- Hangs a sheet-metal cable guide under a plate. One in four also holds a position sensor; all four should be the same part.
- Datum: the plate's underside, midway between two M6 threads at x ±12.
- Guide: its top flange lies 104.5 mm below the datum, with an M6 nut at x = 94.
- Sensor: M12 barrel with 12 mm of thread below its nut face, pointing down at x = 136. It sees a steel tab 116 mm below the datum from up to 4 mm away.
- A moving rack begins at x = 181.
- Load: 15 N from guide and cables.
- 160 a year, indoors.

Three levels matter here: the plate, the guide and the sensor's tab. One folded strip sets them all, with two bends and no weld.

The strip is 3.04 mm DC01, 30 mm wide. Its top flange lies against the plate, a web drops at x = 42, and a shelf runs on out to x = 150, which keeps 31 mm from the rack. The shelf's underside is at 104.5 mm, where the guide hangs.

The shelf's top is at 101.5 mm, so 12 mm of sensor thread ends at 113.5. With no load, that leaves 2.5 mm to the tab, inside the sensor's 4 mm.

The strip bends most at the nearer screw, 82 mm from the load: 15 N × 0.082 m = 1.2 N m on the 36 mm³ beside the hole, about 34 MPa, which mild sheet carries easily. Every bracket gets the 12.5 mm sensor hole, so any of the four can take the sensor.

Stiffness, not strength, places the web. At x = -42 it is 136 mm from the load. With 70 mm⁴ and 210 GPa, 2 N m then tilts the 101.5 mm web by 0.014 rad, which lowers the sensor, 178 mm away, by 2.5 mm; the shelf's own bending adds 1.2 mm. The sensor sags 3.7 mm and stands 1.2 mm too low to clear the tab.

At x = 42 the load acts 52 mm from the web. Its 0.8 N m tilts the web by 0.005 rad, which lowers the sensor, 94 mm away, by 0.5 mm. The shelf's own bending adds 0.1 mm, and that of the top flange, which is free for 30 mm between screw and web, 0.2 mm. The sag is 0.8 mm, and 1.7 mm stays free above the tab.

CAD program (build123d, mm):

```python
"""Band bracket."""

from collections import namedtuple
from build123d import *

UP = (0, 0, 1)
DOWN = (0, 0, -1)
SIDES = (-1, 1)
T3 = 3.04
T6 = 6.35
PITCH = {3: 0.5, 4: 0.7, 5: 0.8, 6: 1, 8: 1.25, 10: 1.5, 12: 1.75, 14: 2, 16: 2, 20: 2.5}  # ISO 261
CLEAR = {3: 3.4, 4: 4.5, 5: 5.5, 6: 6.6, 8: 9, 10: 11, 12: 13.5, 16: 17.5}  # ISO 273; holes in which a piece is set are wider
SINK = 2.24  # head of ISO 10642, in diameters
EDGE_BREAK = 0.4  # on the open cut edges of pieces that are too large for the tumbler
Bore = namedtuple("Bore", "at way d depth kind pitch")
Fold = namedtuple("Fold", "plane t width path radii")


def holes(points, way, d, depth, kind="clear", pitch=None):
    """Like holes. Kinds: clear, sink (countersunk), ream, dowel (reamed, blind), tap (through) and blind (tapped)."""
    return [Bore(at, way, d, depth, kind, pitch or PITCH.get(d)) for at in points]


def grid(xs, ys, zs):
    return [(x, y, z) for x in xs for y in ys for z in zs]


def both(*sizes, about=0):
    return sorted(about + side * size for size in sizes for side in SIDES)


SENSOR_HOLE = 12.5
BAND_BRACKET_Y = 158
BRIDGE_BAND_TAPS = holes(grid(both(12), both(BAND_BRACKET_Y), [0]), UP, 6, T6, "tap")
BAND_SHELF = -101.5  # the shelf's top, from the plate's underside
BAND_BRACKET = Fold(Plane.XZ, T3, 30, [(-25, -T3 / 2), (42, -T3 / 2), (42, BAND_SHELF - T3 / 2), (150, BAND_SHELF - T3 / 2)], (3, 3))  # the web stands near the load, so that the sensor clears its tab
CENTRE_HOLES = holes([(136, 0, BAND_SHELF)], DOWN, SENSOR_HOLE, T3)
BAND_GUIDE_SCREW_X = 94
BAND_BRACKET_HOLES = CENTRE_HOLES + holes([(h.at[0], 0, 0) for h in BRIDGE_BAND_TAPS[::2]] + [(BAND_GUIDE_SCREW_X, 0, BAND_SHELF)], DOWN, CLEAR[6], T3)
CUT = Mode.SUBTRACT


def frame(at, way, x=None):
    """A place whose z points along way."""
    return Plane(origin=at, x_dir=x, z_dir=way).location


def drill(bores):
    for d, depth, kind, pitch in dict.fromkeys(h[2:] for h in bores):
        with Locations(*[frame(h.at, -Vector(h.way)) for h in bores if h[2:] == (d, depth, kind, pitch)]):
            if kind == "sink":
                CounterSinkHole(CLEAR[d] / 2, SINK * d / 2, depth, 90)
            elif kind == "exit":
                CounterSinkHole((d - pitch) / 2, d / 2 + EDGE_BREAK, depth, 90)
            elif kind == "blind":
                CounterBoreHole((d - pitch) / 2, d / 2, depth, depth + 2 * pitch)
            else:
                Cylinder(d / 2, depth, align=(Align.CENTER, Align.CENTER, Align.MAX), mode=CUT)


def strip(plane, path, radii, t, width):
    """Flat stock along a path, bent at its corners to these middle radii."""
    with BuildSketch(plane.offset(-width / 2)) as section:
        with BuildLine():
            start = Vector(path[0])
            for before, corner, after, radius in zip(path, path[1:], path[2:], radii):
                inward, outward = (Vector(corner) - Vector(before)).normalized(), (Vector(after) - Vector(corner)).normalized()
                Line(start, Vector(corner) - inward * radius)
                start = Vector(corner) + outward * radius
                TangentArc(Vector(corner) - inward * radius, start, tangent=inward)
            Line(start, path[-1])
        trace(line_width=t)
    extrude(section.sketch, width, dir=plane.z_dir)


def fold(sheet):
    strip(sheet.plane, sheet.path, [r + sheet.t / 2 for r in sheet.radii], sheet.t, sheet.width)


sheet = BAND_BRACKET
bores = BAND_BRACKET_HOLES

with BuildPart() as piece:
    fold(sheet)
    drill(bores)

result = piece.part
```
